Background: in the turning base of a small arm, one servo hangs head down over the turning axis, and its output disc is bolted to the fixed part below. Design the piece that holds this servo. Origin: the axis at the level of the four posts' tops, in mm.

- Posts: M3 threads at (±16, ±16).
- Servo: output on the axis, case 40.3 × 20 with its middle at x = 10.1. Ear holes at x = −14.15 and 34.35, y = ±5. The ears rest on the piece from above, and have ribs 1.5 wide that reach 3.5 past the case's ends.
- The output disc's face lies 17 from the ears' resting face. It must land 15 below the posts' tops.
- Walls on both sides, 56 apart. Above the front half of the piece, the heads of two more servos reach in through them, to 45 apart.
- Torque: 1.08 N m at stall, both ways.
- 1,500 a year.

The height settles the sheet: 17 − 15 = 2 mm between posts and ears. A flat plate of 2 mm aluminium 5052-H32 on the posts puts the output disc exactly on its seat, with no packing.

It is laser-cut, with a 41 × 20.5 window for the servo's head and notches at both ends for the ribs. Round the posts it is 42 mm wide. The front ear holes overhang the front posts by 18 mm, with only narrow strips beside the window, so I bend a lip up along each side there. The lips stand 34 mm apart outside and are 9.5 mm high. Each clears the servo head beside it by (45 − 34) / 2 = 5.5 mm.

The weakest place is the neck between post and lip, 3.75 mm wide. At stall the front ears push sideways with 1,080 / 48.5 = 22 N, half on each neck and about 12 mm ahead of it. That bends it by 11 × 12.35 / 4.7 = 29 MPa, which is low for this alloy.

The model, in CadQuery:

```python
"""Servo shelf. Holds the base servo head down."""

import math

import cadquery as cq

T = 2  # thickness of the sheet
BEND_R = 2
BEND = BEND_R + T
M3_CLEAR = 3.4
SERVO_MID = -10.1  # middle of the case from the output
SERVO_WINDOW = (41, 20.5)
EAR_PITCH = (48.5, 10)
RING_SCREW = 16
SHELF_W = 34


def both_sides(corners):
    """Corners on one side of the x axis, followed by their mirror images."""
    return [*corners, *[(x, -y) for x, y in reversed(corners)]]


def window(length, width, radius=1):
    return cq.Workplane("XY").box(length, width, T, centered=(True, True, False)).edges("|Z").fillet(radius)


def servo_seat(hole=M3_CLEAR, notch=(2.6, 4)):
    """Window and ear holes of the standard servo; the notch (width, depth) passes its ribs or its lead."""
    ears = cq.Workplane("XY").rarray(*EAR_PITCH, 2, 2).circle(hole / 2).extrude(T)
    return (
        window(*SERVO_WINDOW, 0.6)
        .union(window(SERVO_WINDOW[0] + 2 * notch[1], notch[0]))
        .union(ears)
        .translate((SERVO_MID, 0, 0))
    )


half, back, front = SHELF_W / 2, 23, 40
bend_y = half - BEND
c45 = math.sqrt(0.5)

flange = (
    cq.Workplane("YZ", origin=(back, 0, 0))
    .moveTo(bend_y, 0)
    .threePointArc((bend_y + BEND * c45, BEND - BEND * c45), (half, BEND))
    .lineTo(half, 9.5)
    .lineTo(half - T, 9.5)
    .lineTo(half - T, BEND)
    .threePointArc((bend_y + BEND_R * c45, BEND - BEND_R * c45), (bend_y, T))
    .close()
    .extrude(front - back)
    .edges("|Y")
    .edges(">Z")
    .fillet(2)
)

plate = (
    cq.Workplane("XY")
    .polyline(
        both_sides(
            [
                (front, bend_y),
                (back, bend_y),
                (back, bend_y + 1),
                (back - 2, bend_y + 1),
                (back - 2, 21),
                (-21, 21),
            ]
        )
    )
    .close()
    .extrude(T)
    .edges("|Z")
    .edges("<Y or >Y")
    .fillet(4)
)
ring_holes = cq.Workplane("XY").rarray(2 * RING_SCREW, 2 * RING_SCREW, 2, 2).circle(M3_CLEAR / 2).extrude(T)

result = (
    plate.cut(servo_seat().rotate((0, 0, 0), (0, 0, 1), 180))
    .cut(ring_holes)
    .union(flange)
    .union(flange.mirror("XZ"))
)
```
